The motor of a recliner actuator sticks out of its gearbox and needs a closed cover against fingers, fluff and knocks. Take the gearbox collar's end face as datum, with the motor's axis as centre. The motor is 63 mm across and reaches 79 mm beyond the face; a 26 mm boss on its end reaches 85 mm. It gets hot when it stalls. The collar is 74 mm across and has a centring lip 67.8 mm in diameter that stands 3 mm proud. Two 2.9 × 19 mm screws with 5.5 mm heads go into two bosses on the collar's outside, opposite each other at a radius of 39.5 mm, and need about 9 mm of bite. The bosses are 7.4 mm across and end flush with the collar's face. The chair leaves 110 mm beyond the face. Indoor use; 100,000 a year.

A hot motor under upholstery calls for a flame-retardant plastic, so this is PC-ABS V0. It is one injection-moulded cup, parted at the rim and drawn off a single core.

The wall is 2 mm throughout: the outside edge has a 5 mm radius and the inside 3 mm, which keeps the corner even. The bore starts at 68.4 mm, 0.3 mm clear of the lip all round, and narrows by half a degree a side for release. At the far end of the can 2 mm of air is still left. The cup is 93 mm long, so its inside ends 6 mm past the boss.

Two lugs, 7.4 mm wide, carry the screws outside the bore. They are 10 mm long, which leaves 9 mm of a 19 mm screw in the collar's boss, and their 3.2 mm holes run straight along the draw.

CAD program (FreeCAD, mm):

```python
"""Motor cover. The rim is at Z = 0, the closed end toward -Z."""

import math
import FreeCAD as App
import Part
from FreeCAD import Vector

RIB_DRAFT = 0.5
SMALL_CLEAR_D = 3.2
COLLAR_TO = 43
COVER_D, COVER_WALL, COVER_END, COVER_EDGE_R = 72.4, 2, 136, 5
LUG_RADIUS, LUG_ANGLE, LUG_D, LUG_LENGTH = 39.5, 167, 7.4, 10  # the second lug lies opposite the first


def polar(radius, degrees):
    return Vector(radius * math.cos(math.radians(degrees)), radius * math.sin(math.radians(degrees)), 0)


def narrowed(d, depth, draft=RIB_DRAFT):
    """The radius left of the diameter d at the depth, narrowing by the draft."""
    return d / 2 - depth * math.tan(math.radians(draft))


def drafted_disc(d, depth, edge_r):
    """A disc drawn out from Z = 0 down to the depth, with its lower edge rounded."""
    cone = Part.makeCone(narrowed(d, depth), d / 2, depth, Vector(0, 0, -depth))
    edges = [e for e in cone.Edges if e.CenterOfMass.z < -depth + 0.01]
    return cone.makeFillet(edge_r, edges)


def drafted_lug():
    """A lug from the axis out along +Y, with a round end."""
    top, bottom = LUG_D / 2, narrowed(LUG_D, LUG_LENGTH)
    profile = Part.makePolygon([
        Vector(-top, 0, 0),
        Vector(top, 0, 0),
        Vector(bottom, 0, -LUG_LENGTH),
        Vector(-bottom, 0, -LUG_LENGTH),
        Vector(-top, 0, 0),
    ])
    arm = Part.Face(profile).extrude(Vector(0, LUG_RADIUS, 0))
    end = Part.makeCone(bottom, top, LUG_LENGTH, Vector(0, LUG_RADIUS, -LUG_LENGTH), Vector(0, 0, 1), 180)
    return arm.fuse(end).removeSplitter()


LUGS = [polar(LUG_RADIUS, LUG_ANGLE + turn) for turn in (0, 180)]

length = COVER_END - COLLAR_TO
room = drafted_disc(COVER_D - 2 * COVER_WALL, length - COVER_WALL, COVER_EDGE_R - COVER_WALL)
cover = drafted_disc(COVER_D, length, COVER_EDGE_R)
lug = drafted_lug()
lugs = [lug.rotated(Vector(0, 0, 0), Vector(0, 0, 1), LUG_ANGLE - 90 + turn) for turn in (0, 180)]
cover = cover.multiFuse(lugs).removeSplitter()
cover = cover.cut(room)
for place in LUGS:
    cover = cover.cut(Part.makeCylinder(SMALL_CLEAR_D / 2, LUG_LENGTH, place, Vector(0, 0, -1)))

result = cover.removeSplitter()
Part.show(result)
```
